A drone's foam fuselage needs a stiff cross-frame that ties two equipment shelves to its shells. Datum, in mm: x from the centreline, z above ground.

- The shells have a groove 3.2 wide. Its outline is 136.4 × 120.4, centred at z 110, with corners of 44 radius.
- An upper shelf meets the front face at z 141 to 144, and a lower one the rear face at z 97 to 100. Each has two tabs, 20 wide and 3 long, at x ±26.
- The upper shelf brings 30 N down, from a payload at 4 g.
- Cooling air must pass above and below the lower shelf.
- Also through it: ⌀3 hoses at (±48, 150), leads between x ±35 at z 151 to 157, and a ⌀3 lead at (26, 80).
- Inside an outdoor aircraft, −10 to 55 °C. Make 200 a year.

The frame is flat, with many openings, so it is laser-cut from 3 mm plywood, which also glues well to foam.

Its outline is 136 × 120 mm, which leaves 0.2 all round in the groove. Four slots of 20.2 × 3.2 take the shelves' tabs. Two large windows, 116 × 30 and 96 × 30, pass the air and the low lead. A third, 76 × 13, passes the leads above the upper shelf, and two 7 mm holes pass the hoses.

The strip that carries the upper shelf decides how close the windows may come. It spans 116 mm, and each tab brings 15 N at 32 mm from its end, or 0.48 N m. Beside the slots 5.4 mm of wood remain below and 4.9 above. Even if these two act separately, they see about 20 MPa, which plywood bears along its face grain.

The part in CadQuery (millimetres):

```python
"""Rear frame, drawn flat: the plate's y is the height above ground, and its z runs forward from the rear face.

Names and comments keep the aircraft's axes, y aft and z up.
"""

import cadquery as cq

PLAY = 0.2  # added to the length and width of the tabs' slots
BAY_FRONT = -204
ROOM_ROWS = [(BAY_FRONT, 47, 54, 142, 30), (-130, 61, 54, 163, 38), (-90, 64, 54, 168, 38), (-40, 66, 54, 168, 38), (50, 66, 54, 172, 42),
             (160, 66, 54, 172, 42), (219, 64, 54, 166, 40), (300, 60, 54, 156, 38), (400, 52, 64, 152, 34), (496, 36, 82, 143, 24)]
PLY, PLY_SEAT, TAB, TAB_X = 3, 4, 20, 26
HOSE_HOLE = (48, 150)  # x and z of the static hoses in the rear frame
FRAME_YS = {"main": 53, "rear": 216, "aft": 345}  # their front faces
FLOOR_Z, TRAY_Z, RADIO_TRAY_Z = 61, 141, 97  # their undersides


def blend(rows, at):
    """The row at that place, on straight lines between the given rows."""
    low, high = next(((a, b) for a, b in zip(rows, rows[1:]) if at <= b[0]), rows[-2:])
    share = (at - low[0]) / (high[0] - low[0])
    return tuple(a + (b - a) * share for a, b in zip(low, high))


def rounded_block(x, z, wide, high, radius):
    return cq.Workplane("XY").center(x, z).rect(wide, high).extrude(PLY).edges("|Z").fillet(radius)


def frame_blank(name):
    _, half, bottom, top, radius = blend(ROOM_ROWS, FRAME_YS[name])
    return rounded_block(0, round((bottom + top) / 2),
                         2 * (round(half) + PLY_SEAT), round(top - bottom) + 2 * PLY_SEAT, round(radius) + PLY_SEAT)


SHELVES = {"floor": FLOOR_Z, "tray": TRAY_Z, "radio tray": RADIO_TRAY_Z}


def tab_slots(shelf):
    return (
        cq.Workplane("XY")
        .pushPoints([(way * TAB_X, SHELVES[shelf] + PLY / 2) for way in (1, -1)])
        .rect(TAB + PLAY, PLY + PLAY)
        .extrude(PLY)
    )


name = "rear"
shelves = ("tray", "radio tray")
windows = [(0, 120.5, 116, 30, 10), (0, 76, 96, 30, 14), (0, 155.5, 76, 13, 5),
           (HOSE_HOLE[0], HOSE_HOLE[1], 7, 7, 3), (-HOSE_HOLE[0], HOSE_HOLE[1], 7, 7, 3)]

plate = frame_blank(name)
for shelf in shelves:
    plate = plate.cut(tab_slots(shelf))
for x, z, wide, high, radius in windows:
    plate = plate.cut(rounded_block(x, z, wide, high, radius))

result = plate
```
